Three status lamps sit flat on a circuit board and shine upwards, but the person who reads them stands in front of the module.

Datum: the middle lamp's centre, on the board's top face (mm).
- Lamps at x -4.25, 0 and 4.25, up to 1 high.
- The front panel has three 2.8 square holes at the same x, 7.4 above the board. Its outer face is slightly curved, and lies 10.8 to 11 in front of the lamps.
- The board is 1.6 thick. It has two free 1.6 holes, 4 in front of the lamps, at x ±2.15, and 3 of room below it.
- The panel is pushed on from the front afterwards, so nothing may reach beyond its face.
- The part goes in from above, by hand, without tools or glue.
- Flame rating V0; 100,000 a year.

The light has to turn through a right angle, three times, in line with three holes. I mould all three paths as one piece in clear PC, V0: one part to handle, and the spacing is fixed by the mould.

Each path is a 2.4 square leg that starts 1.3 above the board, just over its lamp, and a 2.4 square rod that runs forward to the panel. A 45° face where they meet reflects the light forwards. The rods have 0.2 a side in the panel's holes and end about flush with its face.

A bar 1.5 thick joins the rods 4 in front of the lamps. Under it stand two round feet that set the height on the board, and pegs below them press into the 1.6 holes; cone tips help them in. Plain round 1.7 pegs would be too tight to press in by hand. Solid PC squeezed by 0.1 yields, at about 65 MPa; on 8 mm² of hole wall and with a friction of 0.25 that takes about 130 N a peg, 260 N for both. So each peg is 1.5 round with three crush ribs, 0.2 wide, that reach out to 1.7. They touch about an eighth of the wall, and so need about an eighth of the push: 16 N a peg, 32 N for both. Even if the crushing spreads them to twice their width, a thumb can give the 64 N. The bar will leak a little light from one lamp to the next. I accept that for a single part.

CAD program (CadQuery, mm):

```python
"""Light guide. The brief's datum lies at (-18.25, 200.5, 6.1) here; +y points forwards and +z up."""

import math

import cadquery as cq

BOARD_Z = 4.5
BOARD_T = 1.6
DECK = BOARD_Z + BOARD_T
PANEL_DRAFT = 1
LAMP_XS, LAMP_Y, LAMP_Z, GUIDE_S = (-22.5, -18.25, -14), 200.5, 13.5, 2.4
GUIDE_PEGS, GUIDE_PEG_D, GUIDE_END, GUIDE_FOOT = [(-20.4, 204.5), (-16.1, 204.5)], 1.7, 211.3, DECK + 1.3
GUIDE_CORE_D, GUIDE_RIB_W = 1.5, 0.2  # the pegs' crush ribs reach out to GUIDE_PEG_D

low, high, half = LAMP_Z - GUIDE_S / 2, LAMP_Z + GUIDE_S / 2, GUIDE_S / 2
bar = GUIDE_PEGS[0][1]
foot_s = GUIDE_S - 2 * (low - GUIDE_FOOT) * math.tan(math.radians(PANEL_DRAFT))

guide = cq.Workplane("XY", origin=(LAMP_XS[0], bar - half, low)).box(
    LAMP_XS[-1] - LAMP_XS[0], GUIDE_S, 1.5, centered=False
)

for x in LAMP_XS:
    # a 45 degree mirror over each lamp
    pipe = (
        cq.Workplane("YZ", origin=(x, 0, 0))
        .polyline([(LAMP_Y - half, low), (GUIDE_END, low), (GUIDE_END, high), (LAMP_Y + half, high)])
        .close()
        .extrude(half, both=True)
    )
    leg = (
        cq.Workplane("XY", origin=(x, LAMP_Y, low))
        .rect(GUIDE_S, GUIDE_S)
        .workplane(offset=GUIDE_FOOT - low)
        .rect(foot_s, foot_s)
        .loft(ruled=True)
    )
    guide = guide.union(pipe).union(leg)

for x, y in GUIDE_PEGS:
    peg = (
        cq.Workplane("XZ", origin=(x, y, 0))
        .polyline([
            (0, BOARD_Z - 0.6),
            (GUIDE_CORE_D / 2 - 0.3, BOARD_Z - 0.6),
            (GUIDE_CORE_D / 2, BOARD_Z),
            (GUIDE_CORE_D / 2, DECK),
            (half - 0.1, DECK),
            (half, low),
            (0, low),
        ])
        .close()
        .revolve(360, (0, 0, 0), (0, 1, 0))
    )
    # a crush rib, tapered at the tip like the core, that runs up into the foot
    rib = (
        cq.Workplane("XZ", origin=(x, y, 0))
        .polyline([
            (0, BOARD_Z - 0.6),
            (GUIDE_PEG_D / 2 - 0.3, BOARD_Z - 0.6),
            (GUIDE_PEG_D / 2, BOARD_Z),
            (GUIDE_PEG_D / 2, DECK + 0.5),
            (0, DECK + 0.5),
        ])
        .close()
        .extrude(GUIDE_RIB_W / 2, both=True)
    )
    for turn in (0, 120, 240):
        peg = peg.union(rib.rotate((x, y, 0), (x, y, 1), turn))
    guide = guide.union(peg)

result = guide
```
